- Front wall of a vacuum cleaner's dust chamber, and the shelf on which its bag slides in.
- Datum: top of the chamber's foot frame, at the wall's outer face; x aft, z up.
- The lower part stands upright on the frame at x = 0.
- The bag's underside lies on a plane that falls aft at 40° and crosses x = 0 at z = 64.
- That plane ends forward at the rim of the bag's mouth, 184 mm up the slope from the upright wall.
- The two side walls' inner faces are 164 mm apart. All joints must be airtight.
- The bag is 148 mm wide and weighs up to 2 kg.
- Suction reaches 5 kPa, when a relief valve opens.
- Fine dust, indoors; 20 a year.

Shelf and wall are one 2 mm sheet with a single 50° fold, so there is no seam under the bag. Aluminium 5052 folds at a 2 mm inner radius and welds well, which closes the joints to sides, foot and rim without gaskets.

The sheet is 164 mm wide and fits between the side walls. The shelf is 186 mm long on its underside, and its smooth upper face lies in the bag's plane; the upright part below it is about 62 mm high.

Suction is the main load: 0.005 × 186 × 164 = 153 N on the shelf, against about 15 N from a full bag. As a plate held at its edges it sees roughly 0.35 × 0.005 × 164²/2² = 12 MPa, so it needs no ribs. A plain face also lets the bag slide without catching.

CAD program (FreeCAD, mm):

```python
"""Chamber front. The shelf on which the bag slides in.

The origin is on the floor, under the cleaner's middle; the brief's datum lies at x = -63, z = 481.
"""

import math
import FreeCAD as App
import Part
from FreeCAD import Vector

DECK_Z = 782
RIDGE_X, SLOPE = 118, 50
MIDDLE_Z = 473
CHAMBER_X = (-63, 80)
CHAMBER_HALF = 84
CHAMBER_T = 2
FOOT_T = 4
SQUEEZED = 4
MOUTH_S = (35, 146)
RIM_T = 4
RIM_DEPTH = 6
FOOT_Z = MIDDLE_Z + SQUEEZED


def sin(angle):
    return math.sin(math.radians(angle))


def cos(angle):
    return math.cos(math.radians(angle))


def under_slope(s, depth):
    """The point at that depth under the front slope, in the plane y = 0."""
    return Vector(-RIDGE_X - s * cos(SLOPE) + depth * sin(SLOPE), 0, DECK_Z - s * sin(SLOPE) - depth * cos(SLOPE))


def depth_at(s, x):
    """How deep under the front slope the normal through s comes to x."""
    return (x - under_slope(s, 0).x) / sin(SLOPE)


WALL_S, WALL_HALF, WALL_DEPTH = (MOUTH_S[0] - 2 * CHAMBER_T, MOUTH_S[1] + CHAMBER_T), CHAMBER_HALF - CHAMBER_T, RIM_DEPTH + RIM_T


def folded(top, bend, foot, t, r):
    """The section of a sheet with one fold: the points run along its inner face, r is the inner radius."""
    # unit normals of the two legs, from the inner face into the metal
    n1 = Vector(cos(SLOPE), 0, sin(SLOPE))
    n2 = Vector(1, 0, 0)
    middle = (n1 + n2).normalize()
    center = bend - (n1 + n2) * (r / (1 + n1.dot(n2)))

    a1, a2, a3 = [center + n * r for n in (n1, middle, n2)]
    b1, b2, b3 = [center + n * (r + t) for n in (n1, middle, n2)]
    far_top, far_foot = top + n1 * t, foot + n2 * t
    edges = [
        Part.LineSegment(top, a1).toShape(),
        Part.Arc(a1, a2, a3).toShape(),
        Part.LineSegment(a3, foot).toShape(),
        Part.LineSegment(foot, far_foot).toShape(),
        Part.LineSegment(far_foot, b3).toShape(),
        Part.Arc(b3, b2, b1).toShape(),
        Part.LineSegment(b1, far_top).toShape(),
        Part.LineSegment(far_top, top).toShape(),
    ]
    return Part.Face(Part.Wire(edges))


WALL_Z = FOOT_Z + FOOT_T
SHELF_TOP, SHELF_FOOT = (under_slope(WALL_S[1], depth) for depth in (WALL_DEPTH, depth_at(WALL_S[1], CHAMBER_X[0])))

section = folded(SHELF_TOP, SHELF_FOOT, Vector(CHAMBER_X[0], 0, WALL_Z), CHAMBER_T, CHAMBER_T)
section.translate(Vector(0, -WALL_HALF, 0))

result = section.extrude(Vector(0, 2 * WALL_HALF, 0))
Part.show(result)
```
